In a robot's wrist joint, this part carries the fixed ring of a strain wave gear, which reacts up to 28 N m. Heights count from the motor side of the housing's 4 mm web, which has a 44.5 mm bore.

Below the web, the output bearing's fixed ring offers a 44 mm register, 2 mm deep; its turning ring is 40 mm across and ends 3 mm under the datum. Eight M3 screws on a 54 mm circle rise through bearing and web and stand 5.2 mm out of it. A spare 3.4 mm hole on that circle, midway between two screws, sets the angle. The gear ring, 50 x 6 mm, seats at 15 mm with eight M3 x 12 on a 44 mm circle, and a 35.4 mm cup flexes inside. The motor's carrier seats at 18 mm, centres on the gear ring, and is clocked by a 3 mm dowel at 29.5 mm radius, 20° clockwise from the spare hole as seen from the motor. Its four M3 screws on a 60 mm circle, the nearest two 45° either side of the spare hole, reach 7.5 mm deep. The housing is 67.2 mm inside. Make 9,000 a year.

Gear and bearing must run on one axis, while the cast web between them need not. So the spigot, 44 mm across, passes the web with 0.25 mm of play all round and centres in the bearing's own register.

The body is a ring, 66 mm outside and 37.6 mm inside, which clears the flexing cup by 1.1 mm. At the spigot the bore opens to 40.6 mm, clear of the bearing's turning ring. The gear ring sinks 3 mm into a 50 mm recess, and its other 3 mm stand out to centre the motor's carrier.

I turn it from 6061-T6 tube, because nearly every face is round and the hole in the middle comes free. The holes are tapped from both ends and are blind: 6.2 mm for the bearing's screws, 7 for the gear's and 8.5 for the carrier's. A dowel toward the web finds the spare hole. It also drops into any of the eight screw holes, but then the threads stand 22.5° off and no screw can start, so the mount can be screwed down one way only. A second clocks the carrier.

The part in FreeCAD (millimetres):

```python
"""Small gear mount. z points to the motor; the brief's datum, the web's motor side, is at z = 16, and the spare hole lies toward -x."""

import FreeCAD as App
import Part
from FreeCAD import Vector
from math import cos, radians, sin

EDGE = 0.3  # broken edge
PITCH = {2: 0.4, 3: 0.5, 4: 0.7, 5: 0.8, 6: 1, 8: 1.25}
CAP_HEAD = {2: (3.8, 1.5), 3: (5.5, 2.5), 4: (7, 3), 5: (8.5, 4), 6: (10, 5), 8: (13, 6)}  # ISO 4762: across, key
FLANGE_TOP = 1
REGISTER_DEEP = 2  # the gear mount passes the web with play, and is centred by the output bearing itself
WEB_PIN, WEB_PIN_PROUD = (3, 8), 3  # with it the gear mount can be screwed to the web one way only


class SMALL:
    """A group of named sizes."""

    # housing's inside
    web = 4
    register = 22
    inner = 33
    # crossed roller bearing and output
    race_wide = 10
    roller_r = 20
    race_screws = (27, 8, 22.5, 3, 16)
    # strain wave gear, size 14
    gear_r = 25
    gear_wide = 6
    pitch_r = 17.8
    cup = 18
    gear_recess = 3
    gear_screws = (22, 8, 0, 3, 12)
    # motor
    tie_screws = (30, 4, 45, 3, 45)
    carrier_pin = (29.5, 1, 160, 3, 8)
    # brake and encoders
    plate_z = 67.5
    plate = 4
    # levels that follow from the stack
    race_z = FLANGE_TOP + 1
    web_z = race_z + race_wide
    mount_z = web_z + web
    pilot_z = web_z - REGISTER_DEEP + EDGE
    cup_z = web_z + 1
    gear_z = cup_z + cup
    carrier_z = gear_z + gear_recess
    plate_top = plate_z + plate
    web_pin = (race_screws[0], 1, 180, *WEB_PIN)
    pin_deep = carrier_pin[4] / 2 + 1


def section(*corners):
    """Half section of a round piece through corners (r, z) or (r, z, chamfer)."""
    points = []
    for k, (r, z, *size) in enumerate(corners):
        corner = Vector(r, 0, z)
        if size:
            for near in (corners[k - 1], corners[(k + 1) % len(corners)]):
                along = Vector(near[0], 0, near[1]) - corner
                points.append(corner + along * (size[0] / along.Length))
        else:
            points.append(corner)
    return Part.Face(Part.makePolygon(points + points[:1]))


def polar(r, angle, z=0):
    return Vector(r * cos(radians(angle)), r * sin(radians(angle)), z)


def circle_of(screws, z=0):
    r, count, first = screws[:3]
    return [polar(r, first + k * 360 / count, z) for k in range(count)]


def tapped_holes(screws, z, depth):
    way = Vector(0, 0, 1 if depth > 0 else -1)
    return [Part.makeCylinder(screws[3] / 2, abs(depth), place, way) for place in circle_of(screws, z)]


def counterbore(d):
    """Across and deep, for a cap screw."""
    return CAP_HEAD[d][0] + (0.5 if d > 2 else 0.4), d + 0.2


def thread_depth(screws, grip):
    return screws[4] - grip + 2 * PITCH[screws[3]]


def gear_mount_section(j):
    bore, relief, ledge = j.pitch_r + 1, j.roller_r + 0.3, j.cup_z + 1
    return section((bore, ledge), (relief, ledge), (relief, j.pilot_z), (j.register, j.pilot_z, EDGE), (j.register, j.mount_z), (j.inner, j.mount_z, 1), (j.inner, j.carrier_z, EDGE),
                   (j.gear_r, j.carrier_z, EDGE), (j.gear_r, j.gear_z), (bore, j.gear_z, EDGE))


def gear_mount_threads(j):
    """Bolt circle, face and depth (upward if positive)."""
    race_grip = j.race_wide + j.web - counterbore(j.race_screws[3])[1]
    return [(j.race_screws, j.mount_z, thread_depth(j.race_screws, race_grip)),
            (j.gear_screws, j.gear_z, -thread_depth(j.gear_screws, j.gear_wide)),
            (j.tie_screws, j.carrier_z, -thread_depth(j.tie_screws, j.plate_top - j.carrier_z))]


def gear_mount_dowels(j):
    """Toward the web and toward the stator carrier: place, face and depth (upward if positive)."""
    return [(j.web_pin, j.mount_z, WEB_PIN[1] - WEB_PIN_PROUD + 1), (j.carrier_pin, j.carrier_z, -j.pin_deep)]


j = SMALL

mount = gear_mount_section(j).revolve(Vector(0, 0, 0), Vector(0, 0, 1), 360)
holes = []
for screws, z, depth in gear_mount_threads(j):
    holes += tapped_holes(screws, z, depth)
for pin, z, depth in gear_mount_dowels(j):
    holes += tapped_holes(pin, z, depth)

result = mount.cut(holes)
Part.show(result)
```
